The housing is the middle of a servo motor. It holds the stator, joins two end shields and carries a power box. Measure from the front joint face, on the shaft axis, y up and x to the right as seen from the shaft's tip.
- Stator: 122.2 ±0.055 mm across, from 8 to 68 mm back. It reacts 24 N m and must stay tight from cold to 110 °C.
- Front shield: 122.47 mm spigot, 5 long, true to the stator's bore. M5 screws at (36, 59) and its three quarter turns.
- Rear shield: joint 95 mm back, 118.97 mm spigot, M4 screws at (34.5, 58), likewise turned.
- Power box: foot 37 along the shaft by 35, centred at x = 24, 75 back, 75.8 up. M3 screws at 30 × 27. Its 1 mm gasket is squeezed to 0.8. An M4 earth lug and three 2.2 mm leads go in beneath it.
- Mounting bolts (M8) pass along the corners on a 145 mm circle.

Coolant spray outside. 6,000 a year.

Grip on the stator decides this part. A 122 H6 seat leaves at least 0.12 mm of shrink cold and 0.016 mm at 110 °C. Over a 3.4 mm wall that still holds about 110 N m. Cold, the thinnest wall carries an estimated 150 MPa, so the material is A356, gravity die cast and aged to T6.

The seat ends at a shoulder 1.5 mm wide, where the bore drops to 119 mm for the rear spigot. The shrink fit opens the mouth, so the front register is its own 122.5 mm step, bored after the stator is in.

Each corner is cut back to 65 mm from the axis, which leaves 7.4 mm beside an M8 bolt's centre for its head. The outside drafts both ways from a parting line 56.5 mm back, and one core draws from the front.

The pad has an 8 mm deep pocket for the earth lug and a 7.5 × 15 mm slot for the leads. Four corner lands, 0.8 mm high, set the gasket's squeeze.

CAD program (CadQuery, mm):

```python
"""Housing."""

from math import cos, radians, sin, tan
import cadquery as cq

FLANGE = 130
BODY = 130  # at the housing's parting line
LOBE = 83
LOBE_R = 5.5
CHANNEL_SLANT = 9
SKIRT = 30
HOUSING_L = 95
HOUSING_PARTING = 56.5
FRONT_DRAFT = 0.7
REAR_DRAFT = 0.8
GRAVITY_STOCK = 1.1
LEAD_IN = 0.5
FRONT_SCREW_AT = (36, 59)
REAR_SCREW_AT = (34.5, 58)
SPIGOT_L = 5
FRONT_BORE = 122.5  # sized last, true to the stator's bore, for the shrink fit opens the housing's mouth
REAR_BORE = 119
SHEET, SHEETS = 0.5, 120
STACK = SHEET * SHEETS
STACK_FRONT = -38  # this and STACK_REAR count from the motor's flange face, SKIRT ahead of the front joint at z = 0
STACK_REAR = STACK_FRONT - STACK
STATOR_SEAT = 122
PAD_W, PAD_L, PAD_TOP = 35, 37, 75
PAD_X = (LOBE - PAD_W) / 2
PAD_Z = -HOUSING_PARTING - PAD_L / 2
PAD_POCKET_W, PAD_POCKET_L, PAD_FLOOR = 16, 28, 67
LEAD_SLOT_W, LEAD_SLOT_L, LEAD_SLOT_Z = 7.5, 15, PAD_Z - 10
LEAD_SLOT_R = 3
LEAD_SLOT_DRAFT = 2.2
EARTH_AT = (PAD_X + 2.5, PAD_Z + 2)
GASKET_T, GASKET_FITTED = 1, 0.8
LAND_R, LAND_TOP = 3, PAD_TOP + GASKET_FITTED  # the box bears on a land round each screw, which sets the gasket's squeeze
BOX_SCREWS = (30, 27)
PITCH = {2.5: 0.45, 3: 0.5, 4: 0.7, 5: 0.8, 8: 1.25}
TAP_DRILL = {2.5: 2.05, 3: 2.5, 4: 3.3, 5: 4.2, 8: 6.8}
TAP_DEPTH = {"front": 12, "rear": 8.5, "retainer": 9.5, "box": 8, "earth": 8, "power": 6.5, "signal": 6, "cover": 9.5, "hub": 22}


def polar(r, angle):
    return r * cos(radians(angle)), r * sin(radians(angle))


def turned(point, angle):
    x, y = point
    c, s = polar(1, angle)
    return x * c - y * s, x * s + y * c


def pinwheel(point):
    return [turned(point, a) for a in (0, 90, 180, 270)]


def drill_depth(d, depth):
    """A blind tapped hole is drilled three pitches deeper than its thread."""
    return round(depth + 3 * PITCH[d], 1)


def revolved(points):
    """A half section (r, z) revolved about z."""
    return cq.Workplane("XZ").polyline(points).close().revolve(360, (0, 0), (0, 1))


def bore(points):
    """All that lies between a contour and the axis."""
    return revolved([(0, points[0][1]), *points, (0, points[-1][1])])


def tapped_holes(places, d, depth):
    """Blind tapped holes downward from the points of a workplane."""
    core, end = TAP_DRILL[d] / 2, drill_depth(d, depth)
    hole = revolved([(0, 0), (d / 2, 0), (d / 2, -depth), (core, -depth), (core, -end), (0, -end - core * tan(radians(20)))]).val()
    return places.eachpoint(lambda loc: hole.moved(loc), True)


def rounded_rect(length, width, radius):
    return cq.Sketch().rect(length, width).vertices().fillet(radius)


def body_outline():
    half, lobe, slant = BODY / 2, LOBE / 2, CHANNEL_SLANT
    quarter = [(half, lobe), (lobe + slant, lobe), (lobe, lobe + slant), (lobe, half)]
    points = [turned(p, a) for a in (0, 90, 180, 270) for p in quarter]
    return cq.Sketch().polygon(points + points[:1]).vertices().fillet(LOBE_R)


def top_plane(x, y, z):
    """A workplane on top of the motor, its x along the shaft and its normal upward."""
    return cq.Workplane(cq.Plane(origin=(x, y, z), xDir=(0, 0, 1), normal=(0, 1, 0)))


STATOR_SHOULDER = STACK_REAR + SKIRT
FRONT_REGISTER = [
    (FRONT_BORE / 2 + LEAD_IN, 0), (FRONT_BORE / 2, -2 * LEAD_IN), (FRONT_BORE / 2, -SPIGOT_L - LEAD_IN), (STATOR_SEAT / 2, -SPIGOT_L - 2 * LEAD_IN)]
HOUSING_BORE = [
    (STATOR_SEAT / 2 + LEAD_IN, 0), (STATOR_SEAT / 2, -2 * LEAD_IN), (STATOR_SEAT / 2, STATOR_SHOULDER), (REAR_BORE / 2, STATOR_SHOULDER),
    (REAR_BORE / 2, 2 * LEAD_IN - HOUSING_L), (REAR_BORE / 2 + LEAD_IN, -HOUSING_L)]


def pad_pocket():
    """The pocket in the pad for the earth lug, and the leads' way down from it"""
    pocket = (
        top_plane(PAD_X, PAD_TOP + 3, PAD_Z)
        .placeSketch(rounded_rect(PAD_POCKET_L + 1.4, PAD_POCKET_W + 1.4, 4))
        .extrude(PAD_FLOOR - PAD_TOP - 3, taper=3.3)
        .faces("<Y").edges().fillet(0.8)
    )
    lead_slot = (
        top_plane(PAD_X, PAD_FLOOR + 1, LEAD_SLOT_Z)
        .placeSketch(rounded_rect(LEAD_SLOT_W, LEAD_SLOT_L, LEAD_SLOT_R))
        .extrude(-21, taper=LEAD_SLOT_DRAFT)
    )
    return pocket.union(lead_slot)


def box_corners(radius):
    """The four corners of the pad, each rounded about its screw."""
    return (
        top_plane(PAD_X, PAD_TOP, PAD_Z)
        .rarray(*[pitch + 12 - 2 * radius for pitch in BOX_SCREWS], 2, 2)
        .rect(12, 12)
        .extrude(GASKET_T)
        .edges("|Y").fillet(radius)
    )


def housing_casting():
    parting = cq.Workplane("XY", origin=(0, 0, -HOUSING_PARTING))
    outline = body_outline()
    front_half = parting.placeSketch(outline).extrude(HOUSING_PARTING + GRAVITY_STOCK, taper=FRONT_DRAFT)
    rear_half = parting.placeSketch(outline).extrude(HOUSING_PARTING - HOUSING_L - GRAVITY_STOCK, taper=REAR_DRAFT)
    # Pad for the power box
    pad = (
        parting.center(PAD_X, LAND_TOP + GRAVITY_STOCK + 0.5 - 10)
        .rect(PAD_W, 20)
        .extrude(-PAD_L, taper=REAR_DRAFT)
        .faces("<Z").edges("<X").fillet(3)
    )
    # One core forms the whole bore and draws toward the front
    front = STATOR_SEAT / 2 - GRAVITY_STOCK
    core = bore([(front, GRAVITY_STOCK), (front - 1.8, -HOUSING_L - GRAVITY_STOCK)])
    return front_half.union(rear_half).union(pad).cut(pad_pocket()).cut(core)


front_face = cq.Workplane("XY")
rear_face = cq.Workplane(cq.Plane(origin=(0, 0, -HOUSING_L), xDir=(1, 0, 0), normal=(0, 0, -1)))
land_face = top_plane(PAD_X, LAND_TOP, PAD_Z)
gasket = top_plane(PAD_X, PAD_TOP, PAD_Z).rect(PAD_L + 2, PAD_W + 2).extrude(GASKET_T).cut(box_corners(LAND_R))

result = (
    housing_casting()
    .intersect(cq.Workplane("XY").circle(FLANGE).extrude(-HOUSING_L))
    .cut(bore(HOUSING_BORE))
    .cut(bore(FRONT_REGISTER))
    .cut(tapped_holes(front_face.pushPoints(pinwheel(FRONT_SCREW_AT)), 5, TAP_DEPTH["front"]))
    .cut(tapped_holes(rear_face.pushPoints([(x, -y) for x, y in pinwheel(REAR_SCREW_AT)]), 4, TAP_DEPTH["rear"]))
    .cut(land_face.rect(2 * PAD_L, 2 * PAD_W).extrude(2))
    .cut(tapped_holes(land_face.rarray(*BOX_SCREWS, 2, 2), 3, TAP_DEPTH["box"]))
    .cut(gasket)
    .cut(tapped_holes(top_plane(EARTH_AT[0], PAD_FLOOR, EARTH_AT[1]).pushPoints([(0, 0)]), 4, TAP_DEPTH["earth"]))
)
```
